This upright ties a syringe pump's screw bearings to its valve head. Thrust is 180 N at work and 250 N in a jam, acting 26 mm ahead of its front face and returning 29.5 mm behind it.

Positions are (y from the centreline, height above the foot):

- Bearing blocks behind: M4 threads at y = ±10.5 and 3 mm dowels at ±27, heights 38 and 175.5.
- Front plate: 3 mm dowels at (0, 20) and (0, 173); M3 at ±24, heights 52, 112 and 157.
- Rod blocks in front: M4 at ±20.5, heights 20 and 173.
- Valve head in front: M4 at ±14 and ±27, height 185.5.
- Base: M4 from below at ±14. Chassis flap: M3 at ±20.8, on top, height 192.5.

A carriage arm 15 wide passes through and sweeps heights 46 to 132.2. The blocks are 62 wide. Dry cabinet, 300 a year.

Bending decides the thickness. If the whole 55.5 mm offset acts on the spine, a 250 N jam makes 13.9 N m. Beside the arm's window, less two M3 holes, 39 × 10 mm is left: 13,900 / (39 × 10² / 6) = 21 MPa, low for aluminium 6061-T6.

I mill it from plate, 62 × 192.5 × 10 mm. The window is 17 mm wide, from height 42 to 138, which leaves the arm 1 mm at each side. Its 5 mm corners suit a cutter, and the 4 mm below the arm's lowest point keeps them about 0.9 mm clear of the arm's edges.

The block screws enter from the front in counterbores, so the front plate lies flat over them. For each block, one dowel meets a reamed hole and the other a slot that points at it, so the dowels' distance may scatter. Both holes lie on the same side, which keeps the two blocks in line.

CAD program (FreeCAD, mm):

```python
"""Spine, built lying flat: x runs across it from the centreline, y up from its foot, and z from its front face to the rear.

The heights in the constants count from the underside of the base, BASE_T (8 mm) below the foot, and the program takes that off.
"""

import FreeCAD as App
import Part
from FreeCAD import Vector

THREAD_PITCH = {2: 0.4, 3: 0.5, 4: 0.7, 6.35: 25.4 / 28, 8: 1, 12: 6}  # 12: the lead screw's lead
TAP_DRILL = {2: 1.6, 3: 2.5, 4: 3.3, 6.35: 5.5}
CLEARANCE = {2: 2.2, 3: 3.4, 4: 4.5}
COUNTERBORE = {3: (6, 3.4), 4: (8, 4.4)}  # diameter, depth
DOWEL_D = 3
DOWEL_DEPTH = 6
DOWEL_SEAT_D = 2.98  # the side that a dowel is pressed into
DOWEL_SLOT_L, DOWEL_SLOT_W = 4, DOWEL_D + 0.03  # takes the second dowel of a pair and points at the first, so that their distance may scatter
LEAD_IN = 0.4
CHANNEL_PITCH = 20.8
STROKE, OVERTRAVEL, BACK_OFF = 60, 1, 0.2  # home lies BACK_OFF below where the nut meets the top block
SCREW_X = 32.5
MOTOR_Z = 38
BASE_T = 8
PLATE_T = 3
SPINE_T, CORE_W = 10, 62
SPINE_X = PLATE_T + SPINE_T / 2 - SCREW_X
FOOT_SCREWS = [(SPINE_X, y) for y in (-14, 14)]
ARM_SLOT_W = 17
PLATE_SCREWS = [(y, z) for y in (-24, 24) for z in (60, 120, 165)]
PLATE_DOWELS = [(0, z) for z in (28, 181)]
SPINE_TOP, SPINE_WINDOW_Z, SPINE_WINDOW_R = 200.5, (50, 146), 5  # the window's round corners clear the carriage's arm at both stops
SPINE_TOP_Y, FOOT_THREAD_L, SMALL_THREAD_L = (-CHANNEL_PITCH, CHANNEL_PITCH), 10, 6.5  # a key passes between the valves
BLOCK_SCREW_Y = (-10.5, 10.5)
BLOCK_DOWEL_Y = (-27, 27)
BEARING_BLOCK_T = 16
TOP_BLOCK_T = 9
CARRIAGE_Z = MOTOR_Z + BEARING_BLOCK_T + STROKE + OVERTRAVEL
CARRIAGE_H = 58.8
NUT_FLANGE_T = 5
NUT_Z = CARRIAGE_Z + CARRIAGE_H
TOP_BLOCK_Z = NUT_Z + NUT_FLANGE_T + BACK_OFF
BLOCK_MID_Z = (MOTOR_Z + BEARING_BLOCK_T / 2, TOP_BLOCK_Z + TOP_BLOCK_T / 2)
ROD_BLOCK_Z = (28, 181)
ROD_BLOCK_SCREW_Y = (-20.5, 20.5)
SPACER_Z = 200
APRON_H = 13
APRON_SCREWS = [(y, SPACER_Z - APRON_H / 2) for y in (-27, -14, 14, 27)]
ROD_BLOCK_SCREWS = [(y, z) for z in ROD_BLOCK_Z for y in ROD_BLOCK_SCREW_Y]
BLOCK_SCREWS = [(y, z) for z in BLOCK_MID_Z for y in BLOCK_SCREW_Y]
BLOCK_DOWELS = [(y, z) for z in BLOCK_MID_Z for y in BLOCK_DOWEL_Y]
BLOCK_DOWEL_HOLES, BLOCK_DOWEL_SLOTS = BLOCK_DOWELS[::2], BLOCK_DOWELS[1::2]  # both holes lie on one side, which keeps the blocks in line


def lying(points, datum, z=0):
    """Holes of an upright piece that is built lying flat, its lower edge on y = 0."""
    return [Vector(y, height - datum, z) for y, height in points]


def drill_depth(thread, depth):
    return round(depth + 1.5 * THREAD_PITCH[thread] + 0.05, 1)


def tapped(points, way, thread, depth):
    """Blind tapped holes, with the tap drill's run-out."""
    return drilled(points, way, thread, depth) + drilled(points, way, TAP_DRILL[thread], drill_depth(thread, depth))


def drilled(points, way, d, depth):
    return [Part.makeCylinder(d / 2, depth, p, way) for p in points]


def reamed(points, way, d, depth):
    """H7 holes with a lead-in."""
    lead_ins = [Part.makeCone(d / 2 + LEAD_IN, d / 2, LEAD_IN, p, way) for p in points]
    return drilled(points, way, d, depth) + lead_ins


def slot_outline(centre, length, width):
    """A slot along x, with its overall length."""
    r = width / 2
    c = length / 2 - r
    a, b = centre + Vector(-c, -r, 0), centre + Vector(c, -r, 0)
    d, e = centre + Vector(c, r, 0), centre + Vector(-c, r, 0)
    return Part.Wire([
        Part.LineSegment(a, b).toShape(),
        Part.Arc(b, centre + Vector(c + r, 0, 0), d).toShape(),
        Part.LineSegment(d, e).toShape(),
        Part.Arc(e, centre + Vector(-c - r, 0, 0), a).toShape(),
    ])


def slotted(points, way, depth):
    """Dowel slots with a lead-in, along x."""
    cutters = []
    for point in points:
        slot = slot_outline(point, DOWEL_SLOT_L, DOWEL_SLOT_W)
        cutters.append(Part.Face(slot).extrude(way * depth))
        mouth = slot_outline(point, DOWEL_SLOT_L + 2 * LEAD_IN, DOWEL_SLOT_W + 2 * LEAD_IN)
        throat = slot_outline(point + way * LEAD_IN, DOWEL_SLOT_L, DOWEL_SLOT_W)
        cutters.append(Part.makeLoft([mouth, throat], True, True))
    return cutters


def counterbored(points, way, thread, depth):
    return drilled(points, way, CLEARANCE[thread], depth) + drilled(points, way, *COUNTERBORE[thread])


Y, Z = Vector(0, 1, 0), Vector(0, 0, 1)

tall = SPINE_TOP - BASE_T
spine = Part.makeBox(CORE_W, tall, SPINE_T, Vector(-CORE_W / 2, 0, 0))
window = Part.makeBox(
    ARM_SLOT_W, SPINE_WINDOW_Z[1] - SPINE_WINDOW_Z[0], SPINE_T,
    Vector(-ARM_SLOT_W / 2, SPINE_WINDOW_Z[0] - BASE_T, 0),
)
window = window.makeFillet(SPINE_WINDOW_R, [e for e in window.Edges if e.BoundBox.ZLength > SPINE_T / 2])
spine = spine.cut(window)

holes = counterbored(lying(BLOCK_SCREWS, BASE_T), Z, 4, SPINE_T)
holes += reamed(lying(BLOCK_DOWEL_HOLES, BASE_T, SPINE_T), -Z, DOWEL_D, SPINE_T)
holes += slotted(lying(BLOCK_DOWEL_SLOTS, BASE_T, SPINE_T), -Z, DOWEL_DEPTH)
holes += reamed(lying(PLATE_DOWELS, BASE_T), Z, DOWEL_SEAT_D, SPINE_T)
holes += drilled(lying(PLATE_SCREWS, BASE_T), Z, 3, SPINE_T)  # M3
holes += drilled(lying(ROD_BLOCK_SCREWS + APRON_SCREWS, BASE_T), Z, 4, SPINE_T)  # M4
holes += tapped([Vector(y, 0, SPINE_T / 2) for _, y in FOOT_SCREWS], Y, 4, FOOT_THREAD_L)
holes += tapped([Vector(y, tall, SPINE_T / 2) for y in SPINE_TOP_Y], -Y, 3, SMALL_THREAD_L)

result = spine.cut(holes).removeSplitter()
Part.show(result)
```
